A weight bench's backrest lies on a loose crossbar, which the user lifts from one pair of pegs to another to change the slope. We need that crossbar.

Measured from its middle, the pegs are at 500 mm to each side. They carry rubber bumpers 32 in diameter and rise at 30°, so the bar must roll down them against round uprights. Two backrest rails, 25.4 wide, lie on the bar at 55.7 to each side. A disc will be welded over each end to stop the bar from sliding off; the discs must stay outside the bumpers. The whole bar, discs included, must stay within 1,200 mm.

In a bench press the rails bring 3,060 N together. The bar is handled daily, indoors, and is oven-cured after painting. Quantity: 20,000 a year.

Bending settles this piece. Each rail brings 1,530 N, 444 mm inside its peg, so the middle carries 680 N·m.

A round tube rolls down the pegs and has no wrong way up. I take 34.9 x 4.76 mm, with a section modulus of 3,010 mm³: 226 MPa. S235 would be at 96% of its yield, so the steel is S355, at 64%. A 2 mm wall in the same diameter would reach 422 MPa. The bar sags about 6 mm under full load and weighs 3.8 kg, which one hand can lift.

It is sawn to 1,064 mm. The end discs then stand 16 mm outside the bumpers, so the bar drops on without careful aiming.

Because the discs close both ends, air must escape when the paint is cured. A 4 mm vent goes through one wall, 470 from the middle, where the bending moment is only 46 N·m.

CAD program (CadQuery, mm):

```python
"""Backrest bar."""

import cadquery as cq

BAR_D = 34.925
BAR_L = 1064
BAR_WALL, BAR_VENT = 4.76, 470
VENT = 4


bar = (
    cq.Workplane("XY", origin=(0, 0, -BAR_L / 2))
    .circle(BAR_D / 2)
    .circle(BAR_D / 2 - BAR_WALL)
    .extrude(BAR_L)
)

vent = (
    cq.Workplane("YZ", origin=(BAR_D / 2, 0, BAR_VENT))
    .circle(VENT / 2)
    .extrude(-2 * BAR_WALL)
)

result = bar.cut(vent)
```
